Each service door of a generator canopy is a folded steel pan, 644 wide and 964 high, with a 2 mm skin. Its middle would bow and drum, so it needs a stiffener across the inside.

Datum: the door's centre on the skin's inner face; x toward the hinges, y up, z inward.
- Latch: its nuts reach x −173, at y ±44.
- Rim on the hinge side: its lip turns in as far as x 302.
- Foam pads cover the skin above y 67 and below y −67.
- The rim is 38 deep; this part may not stand above it.
- Load: the door seal's push of about 70 N on the latch, and slamming.
- Outdoors, behind a sealed door.
- Four doors a set, so 1,200 a year.

The free strip between the foam pads is 134 high and 38 deep, so I put a hat section in it: a crown 80 wide, 30 high, with a 20 mm lip along each side. The lips lie flat on the skin, where they are welded.

Height does the work. The crown and lips, 160 and 80 mm² and 28 apart, give 160 × 80 / 240 × 28² = 42,000 mm⁴. A flat strip of the same 120 width and 2 mm thickness has 120 × 2³ / 12 = 80 mm⁴.

It is 420 long and sits 55 off centre toward the hinges. That leaves 18 to the latch's nuts and 37 to the rim's lip. The pads are 7 away, and the crown stays 8 below the rim.

The material is 2 mm DC01, laser-cut and folded four times, then coated with the door. Straight folds need no special tool.

CAD program (build123d, mm):

```python
"""Door stiffener, built on its crown with the lips up; origin in the middle of the crown's outer face.
On the door it is turned over, so that the lips lie on the skin, with its middle at x 55."""

import math
from build123d import *

SKIN = 2
DOOR_LIP = 20
STIFFENER_L = 420
STIFFENER_W = 80
STIFFENER_D = 30
X, Y, Z = Vector(1, 0, 0), Vector(0, 1, 0), Vector(0, 0, 1)


def astride(spacing):
    return -spacing / 2, spacing / 2


def workplanes(plane):
    """The plane, at each place of the pattern that is open."""
    with Locations(plane) as pattern:
        return [Plane(place) for place in pattern.locations]


def prism(sketch, plane, start, end, mode=Mode.ADD):
    """A sketch, laid on the plane and extruded between two heights above it."""
    for base in workplanes(plane.offset(start)):
        extrude(base * sketch, end - start, base.z_dir, mode=mode)


def block(xs, ys, zs, r=0, along=Axis.Z, mode=Mode.ADD):
    """A block between limits (one number: that width, centred); r rounds its edges along an axis."""
    low, high = map(Vector, zip(*[sorted(s) if isinstance(s, tuple) else astride(s) for s in (xs, ys, zs)]))
    middle, size = (low + high) / 2, high - low
    if r:
        plane = Plane(middle, x_dir=Y if along == Axis.X else X, z_dir=along.direction)
        wide, tall, long = (abs(size.dot(way)) for way in (plane.x_dir, plane.y_dir, plane.z_dir))
        with BuildSketch(mode=Mode.PRIVATE) as section:
            RectangleRounded(wide, tall, r)
        prism(section.sketch, plane, *astride(long), mode)
    else:
        with Locations(middle):
            Box(*size, mode=mode)


def rounded_path(points, radii):
    """The lines and arcs of a path through points, with a radius at each inner corner."""
    points, edges = [Vector(p) for p in points], []
    here = points[0]
    for a, b, c, r in zip(points, points[1:], points[2:], radii):
        u, v = (b - a).normalized(), (c - b).normalized()
        half = math.radians(u.get_angle(v)) / 2
        start, end = b - u * r * math.tan(half), b + v * r * math.tan(half)
        if (start - here).length > 1e-6:
            edges.append(Edge.make_line(here, start))
        if r:
            edges.append(Edge.make_tangent_arc(start, u, end))
        here = end
    if (points[-1] - here).length > 1e-6:
        edges.append(Edge.make_line(here, points[-1]))
    return edges


def folded(t, *points, r=None):
    """The section of a folded sheet: the metal lies left of the line through the points; the inside radius is t unless given."""
    r, near = r or t, [Vector(p) for p in points]
    left = [Z.cross((b - a).normalized()) for a, b in zip(near, near[1:])]
    far = [p + (m + n) * t / (1 + m.dot(n)) for p, m, n in zip(near, [left[0], *left], [*left, left[-1]])]
    outside = [m.cross(n).Z > 0 for m, n in zip(left, left[1:])]
    faces = rounded_path(near, [r + t * o for o in outside]) + rounded_path(far, [r + t * (not o) for o in outside])
    return Face(Wire.combine([*faces, Edge.make_line(near[0], far[0]), Edge.make_line(near[-1], far[-1])], 1e-5)[0])


def flange(a, b, depth, lip=0, t=SKIN, plane=Plane.XY):
    """A flange folded up along the outside line a to b of a plate that lies to its left; its lip turns in (+) or out (-)."""
    a, b = plane.from_local_coords(a), plane.from_local_coords(b)
    top = depth - t * (lip < 0)
    section = folded(t, *([(lip, top)] if lip else []), (0, top), (0, 0), (2 * t, 0))
    prism(section, Plane(a, x_dir=plane.z_dir.cross(b - a), z_dir=b - a), 0, (b - a).length)


def tray(w, h, depth, sides="NESW", lips=(0, 0), t=SKIN):
    """A plate w x h over all on z = 0, with flanges up on the named sides; lips: on east and west, on north and south."""
    x0, x1 = -w / 2 + 2 * t * ("W" in sides), w / 2 - 2 * t * ("E" in sides)
    y0, y1 = -h / 2 + 2 * t * ("S" in sides), h / 2 - 2 * t * ("N" in sides)
    lines = {"S": ((x0, -h / 2), (x1, -h / 2)), "E": ((w / 2, y0), (w / 2, y1)), "N": ((x1, h / 2), (x0, h / 2)), "W": ((-w / 2, y1), (-w / 2, y0))}
    block((x0, x1), (y0, y1), (0, t))
    for side in sides:
        flange(*lines[side], depth, lips[side in "NS"], t)


with BuildPart() as hat:
    tray(STIFFENER_L, STIFFENER_W, STIFFENER_D, "NS", (0, -DOOR_LIP))

result = hat.part
```
